Three beams carry the two track units of a mud-going robot, so 60 are needed a year. Each beam crosses a welded aluminium body whose outer side faces lie 300 mm either side of the middle, and ends against flat track frames at 377 mm, each with a 13.5 mm bore on the beam's axis for a bolt that reaches 21 mm past that face. The load acts at 410 mm, and in the worst case one beam alone takes 4,100 N there, in seawater spray and mud.

The bending moment peaks where the beam leaves the body: 4,100 N × 110 mm = 451 N m. A solid 40 mm bar has a section modulus of 6,283 mm³, so the stress is 72 MPa. That matters because the weld there softens 6061-T6, and I cannot count on its full strength.

A tube would be lighter but would need plugs for the end bolts. The solid bar is simply sawn to 754 mm and tapped M12 at both ends. The bolts engage over 21 mm, and the threads are 28 mm deep so that they do not bottom.

One bar right through the body keeps both frame faces on one axis. It also passes the load from side to side without relying on the thin body sheet in between.

CAD program (CadQuery, mm):

```python
"""Cross beam."""

import math
import cadquery as cq

PITCH = {3: 0.5, 4: 0.7, 5: 0.8, 6: 1, 8: 1.25, 10: 1.5, 12: 1.75, 16: 1.5, 25: 1.5}  # M16 and M25 are the fine threads of glands and connectors
TAP_DRILL = {3: 2.5, 4: 3.3, 5: 4.2, 6: 5, 8: 6.8, 10: 8.5, 12: 10.2, 16: 14.5, 25: 23.5}
TRACK_Y = 410
BEAM_D = 40
FRAME_GAP, FRAME_T = 50, 8  # between the two frame plates, and their thickness
FRAME_OUT = FRAME_GAP / 2 + FRAME_T


def tapped(d, depth):
    """Blind threads, drilled 3.5 pitches deeper, with the drill's point."""
    core, floor = TAP_DRILL[d] / 2, depth + 3.5 * PITCH[d]
    return (
        cq.Workplane("XZ")
        .polyline([(0, 0), (d / 2, 0), (d / 2, -depth), (core, -depth), (core, -floor), (0, -floor - core * math.tan(math.radians(31)))])
        .close()
        .revolve(360, (0, 0), (0, 1))
    )


def make_cross_beam():
    half = TRACK_Y - FRAME_OUT
    thread = tapped(12, 28).translate((0, 0, half))
    return (
        cq.Workplane("XY")
        .circle(BEAM_D / 2)
        .extrude(half, both=True)
        .cut(thread)
        .cut(thread.mirror("XY"))
    )


result = make_cross_beam()
```
